A thumb lever with a cam tightens the clamp plate of a small hand plane. Datum: its pivot, a 2.5 mm pin. Distances run along the plate towards its free end, heights square to it.

- It turns in a fork slot 7 mm wide, whose closed end lies at -2.9 mm. The slot is open at the plate's free end, at 7 mm. The plate's faces are 2.05 mm above and below the pivot.
- Shut, the cam bears on a leaf spring 6.6 mm wide, whose surface lies 4.95 mm below the pivot.
- Open, after 60 to 110 degrees, it must let that spring rise by at least 1.5 mm.
- It must stay shut under 130 N and the shaking of planing. Passing its highest point it may see about 190 N.
- The thumb gives at most 40 N.
- The blade lies 5.5 mm below the pivot, and a fingertip must get under the lever to open it.
- 500 a year, in view and touched daily.

To stay shut, the cam passes a high point and comes to rest on a flat. The flat is 4.95 mm from the pivot. Ahead of it a lobe of 2 mm radius stands 0.13 mm higher, and is passed 17 degrees before the lever is down. Load and friction then hold it. A higher lobe would snap home by itself but cost too much thumb force; this one is estimated at 30 N, still to be tested.

On the lobe, 190 N over 6.6 mm of spring gives a contact pressure of about 530 MPa, which is why its radius isn't smaller.

The side that faces the spring when open is only 2.6 mm from the pivot, so the spring can rise 2.3 mm.

The cam is 6.8 mm wide and widens to a round 10.8 mm paddle, centred 15.5 mm from the pivot. The paddle arches about 6 mm clear of the blade, and its end curls down into a lip that a fingertip can lift. It is milled from nickel silver bar, with the pivot reamed in the same set-up as the profile.

The model, in CadQuery:

```python
"""Cam lever, shut. x runs along the plate towards its free end and z square to it; the pivot is at x = 71.5, z = 10.25."""

import cadquery as cq

PIN_PLAY = 0.03
IRON_T = 2.8
BREAKER_T = 2
STACK = IRON_T + BREAKER_T
CAP_UNDER = 8.2
CAP_TOP = 12.3
CAM_S = 71.5
CAM_N = (CAP_UNDER + CAP_TOP) / 2
CAM_PIN_D = 2.5
CAM_W = 6.8
CAM_FLAT = (-3.1, 2.8)
LOBE_R = 2
CAM_LOW = 2.6
PADDLE_S, PADDLE_D, PADDLE_BLEND = 87, 10.8, 6
PADDLE_OVER = [(75, 12.4), (79, 12.7), (84.5, 13.2), (88, 12.5), (90.8, 10.6), (92.4, 7.6)]
PADDLE_UNDER = [(91.2, 7.2), (89.4, 9.8), (86, 11.3), (81, 10.9), (76.5, 8.5)]
SPRING_T = 0.5
CAM_BORE = CAM_PIN_D + PIN_PLAY


def cam_side():
    """The flat lies on the spring; the round lobe ahead of it stands 0.13 higher, and the cam passes over it in closing."""
    flat = STACK + SPRING_T
    heel, toe, nose, top = (CAM_S + CAM_FLAT[1], flat), (CAM_S + CAM_FLAT[0], flat), (CAM_S - CAM_LOW, CAM_N), (CAM_S - 0.4, CAP_TOP)
    return (
        cq.Workplane("XZ", origin=(0, PADDLE_D, 0))
        .moveTo(*heel)
        .lineTo(*toe)
        .lineTo(*nose)
        .radiusArc(top, 2.3)
        .spline(PADDLE_OVER, includeCurrent=True)
        .lineTo(*PADDLE_UNDER[0])
        .spline(PADDLE_UNDER[1:] + [heel], includeCurrent=True)
        .close()
        .moveTo(CAM_S, CAM_N)
        .circle(CAM_BORE / 2)
        .extrude(2 * PADDLE_D)
        .edges("|Y")
        .edges(cq.selectors.NearestToPointSelector((toe[0], 0, toe[1])))
        .fillet(LOBE_R)
        .edges("|Y")
        .edges(cq.selectors.NearestToPointSelector((heel[0], 0, heel[1])))
        .fillet(0.5)
    )


def cam_plan(height):
    arm = (
        cq.Workplane("XY")
        .box(PADDLE_S - CAM_S + 5, CAM_W, height, centered=(False, True, False))
        .translate((CAM_S - 5, 0, 0))
    )
    return (
        cq.Workplane("XY")
        .moveTo(PADDLE_S, 0)
        .circle(PADDLE_D / 2)
        .extrude(height)
        .union(arm)
        .edges("|Z")
        .filter(lambda e: CAM_S < e.Center().x < PADDLE_S)
        .fillet(PADDLE_BLEND)
    )


cam = cam_plan(2 * CAP_TOP).intersect(cam_side())

result = cam
```
